A small servo tilts the camera pod of a quadcopter through one pair of gears. The pod carries an acetal sector cut as part of a 32-tooth gear, module 0.75, 20 degrees. You design the gear on the servo; its centre distance is yours to set.

- The pod tilts through 130 degrees. The servo turns 180 degrees at most and stalls at 0.25 N m.
- Datum: the end of the servo's boss, x = 0, outward, mm. The output spline has 15 teeth, is 3.9 across and ends at x = 1.9, with an M2 thread 4 deep in it.
- The sector's teeth span x 0.3 to 3.9. A fixed boss stands at x = 4.9, above the servo's axis.
- Backlash no more than 0.15 mm.
- It runs dry and quiet; 12,000 a year.

Servo travel picks the tooth count. With 24 teeth the tilt uses 130 x 32 / 24 = 173 degrees; 23 teeth would need 181, more than the servo has. Fewer teeth give more torque at the pod, so 24 is right, and the centre distance becomes 0.75 x 56 / 2 = 21 mm.

Nylon runs quietly on acetal without grease, and moulding forms teeth and spline together. The teeth are thinned for 0.12 mm of backlash in the pair.

The face is 3.6 mm wide, like the sector's. At stall the teeth take 250 / 9 = 28 N, and bend at about 31 MPa, which nylon survives.

The spline socket is 1.6 mm deep. A recess in the outer face, 1 mm deep and 12 mm across, lowers the head of the M2 screw. Between socket and recess a 1 mm web remains, and the screw clamps it to the servo's output.

The model, in build123d:

```python
"""Pinion. Along x about the servo's axis, with a gap toward the sector's tooth. The datum, the end of the servo's boss, lies at x = 6.4 here."""

import math
from build123d import *

REST_H = 10
PLATE_T = 3
ARM_T = 6
POST_H = 20
Z_BOTTOM = REST_H
Z_ARM = Z_BOTTOM + PLATE_T
Z_ARM_TOP = Z_ARM + ARM_T
Z_TOP = Z_ARM_TOP + POST_H
DRAFT = 1
BORE_DRAFT = 0.6
M2_CLEAR = 2.2
HEAD_Y, HEAD_Z = -137, 25
MODULE, SECTOR_TEETH, PINION_TEETH, BACKLASH = 0.75, 32, 24, 0.12
GEAR_X = (6.7, 10.3)
SERVO_T = 8
SPLINE_D = 3.9
SERVO_Z = Z_TOP - 1 - SERVO_T / 2
SERVO_Y = HEAD_Y + math.sqrt((MODULE * (SECTOR_TEETH + PINION_TEETH) / 2) ** 2 - (SERVO_Z - HEAD_Z) ** 2)
SPLINE_END, SPLINE_TEETH = 8.3, 15
ON_FLOOR = (Align.CENTER, Align.CENTER, Align.MIN)


def lean(height, angle=DRAFT):
    return abs(height) * math.tan(math.radians(angle))


def outline(points, plane=Plane.XY, radius=0):
    with BuildSketch(plane) as sketch:
        with BuildLine():
            FilletPolyline(*points, radius=radius, close=True) if radius else Polyline(*points, close=True)
        make_face()
    return sketch.sketch


def pin(at, way, d, length, angle=BORE_DRAFT, mode=Mode.SUBTRACT):
    """A round boss or cored hole, d across at its start, that narrows along its way."""
    with Locations(Plane(at, z_dir=way)):
        Cone(d / 2, d / 2 - lean(length, angle), length, align=ON_FLOOR, mode=mode) if angle else Cylinder(d / 2, length, align=ON_FLOOR, mode=mode)


def gear_outline(teeth, drawn, first):
    """Involute teeth, 20 degrees, from the angle first; fewer than all make a sector."""
    pitch = MODULE * teeth / 2
    base, root, tip = pitch * math.cos(math.radians(20)), pitch - 1.25 * MODULE, pitch + MODULE
    involute = lambda r: math.degrees(math.tan(a := math.acos(min(base / r, 1))) - a)
    half = lambda r: math.degrees((math.pi * MODULE - BACKLASH) / 4 / pitch) + involute(pitch) - involute(r)
    at = lambda r, a: (r * math.cos(math.radians(a)), r * math.sin(math.radians(a)))
    with BuildSketch() as tooth:
        with BuildLine():
            for side in (-1, 1):
                Line(at(root - 0.3, side * half(base)), at(base, side * half(base)))
                ThreePointArc(*(at(r, side * half(r)) for r in (base, pitch, tip)))
            Line(at(tip, -half(tip)), at(tip, half(tip)))
            Line(at(root - 0.3, -half(base)), at(root - 0.3, half(base)))
        make_face()
    with BuildSketch() as gear:
        with PolarLocations(0, drawn, first, drawn * 360 / teeth):
            add(tooth.sketch)
    return gear.sketch


MESH_ANGLE = math.degrees(math.atan2(SERVO_Z - HEAD_Z, SERVO_Y - HEAD_Y))


def spline(x):
    """The section of a micro servo's output."""
    corners = [(SPLINE_D / 2 - 0.25 * (k % 2), k * math.pi / SPLINE_TEETH) for k in range(2 * SPLINE_TEETH)]
    return outline([(r * math.cos(a), r * math.sin(a)) for r, a in corners], Plane.YZ.offset(x))


x0, x1 = GEAR_X
with BuildPart() as pinion:
    pin((x0, 0, 0), (1, 0, 0), MODULE * (PINION_TEETH - 2.5), x1 - x0, 0, Mode.ADD)
    extrude(Plane.YZ.offset(x0) * gear_outline(PINION_TEETH, PINION_TEETH, MESH_ANGLE + 180 / PINION_TEETH), x1 - x0, dir=(1, 0, 0))
    extrude(spline(x0), SPLINE_END - x0, dir=(1, 0, 0), mode=Mode.SUBTRACT)
    pin((x0, 0, 0), (1, 0, 0), M2_CLEAR, x1 - x0, 0)
    pin((x1, 0, 0), (-1, 0, 0), 12, 1, 10)

result = pinion.part
```
